- Hinge pin between a brake shoe's carrier and the lever that presses it on passing wood.
- Datum: the front face of the carrier's lug, a 15 mm thick plate of mild steel. The pin is fixed rigidly in it and points to the rear.
- The lever swivels on the pin through 31 degrees. It lies from 15.5 to 40.5 mm, has a bush of 20 mm bore, and must not slide off. It has to come off for service.
- An air cylinder passes behind, 49 mm from the datum.
- Load: the shoe presses with 600 N, and the wood drags it along with 240 N. On the widest wood both act 99 mm in front of the datum.
- Glue drips and dust.
- 40 a year.

This pin is loaded like a bracket. The shoe hangs out to the front and the lever holds from the rear, so the pin bends most where it leaves the lug. There the two forces together, 646 N, act at 99 + 15 = 114 mm: 74 N m. At 19.95 mm diameter that is about 95 MPa, which S235 carries with a factor of 2.4. A 12 mm pin would see over 400 MPa and yield.

S235 also welds well to the lug. The weld is on the front face, away from the lever's running surface. There it has to carry up to 646 N x 99 mm = 64 N m. The pin ends flush with the lug, where a sharp edge would leave the weld no groove. So the front end has a chamfer of 4 mm at 45 degrees, to be filled with weld all round. On a ring of 20 mm diameter and 4 mm depth, the moment makes 64,000 / (pi x 10 x 10 x 4) = about 51 MPa. The pin is turned from bar, and zinc plated together with the lug only after welding, since zinc in the joint makes pores and harmful fumes.

Its length is 45.5 mm, short of the cylinder. A groove of 15 mm diameter takes a 1.5 mm retaining clip, which comes off for service. The groove starts at 41 mm and leaves the lever 1 mm of play. It lies beyond the lever, where the pin no longer bends.

CAD program (build123d, mm):

```python
"""Carrier pin. Welded in the lug from the front. It bears the moment of the shoe, 74 N m over the widest wood."""

from build123d import *

E_CLIPS = {10: (8, 16, 1), 12: (9, 18.5, 1.1), 16: (12, 23, 1.3), 20: (15, 29, 1.5)}  # DIN 6799, by shaft: groove, outside, thickness
LUG_T = 15
LEVER_T = 25
LEVER_PIN = 20
CARRIER_CLIP_Z = LUG_T + LEVER_T + 1
WELD_CHAMFER = 4  # at the front end, filled with weld all round


def turned(profile, mode=Mode.ADD):
    """Revolves (r, z) about z."""
    with BuildSketch(Plane.XZ) as half:
        Polygon(*profile, align=None)
    revolve(half.sketch, Axis.Z, mode=mode)


(groove, _, t), r, end = E_CLIPS[LEVER_PIN], (LEVER_PIN - 0.05) / 2, CARRIER_CLIP_Z + 4.5
z0, z1 = CARRIER_CLIP_Z, CARRIER_CLIP_Z + t + 0.1
with BuildPart() as part:
    turned([(0, 0), (r - WELD_CHAMFER, 0), (r, WELD_CHAMFER), (r, z0), (groove / 2, z0), (groove / 2, z1), (r, z1), (r, end - 0.5), (r - 0.5, end), (0, end)])

result = part.part
```
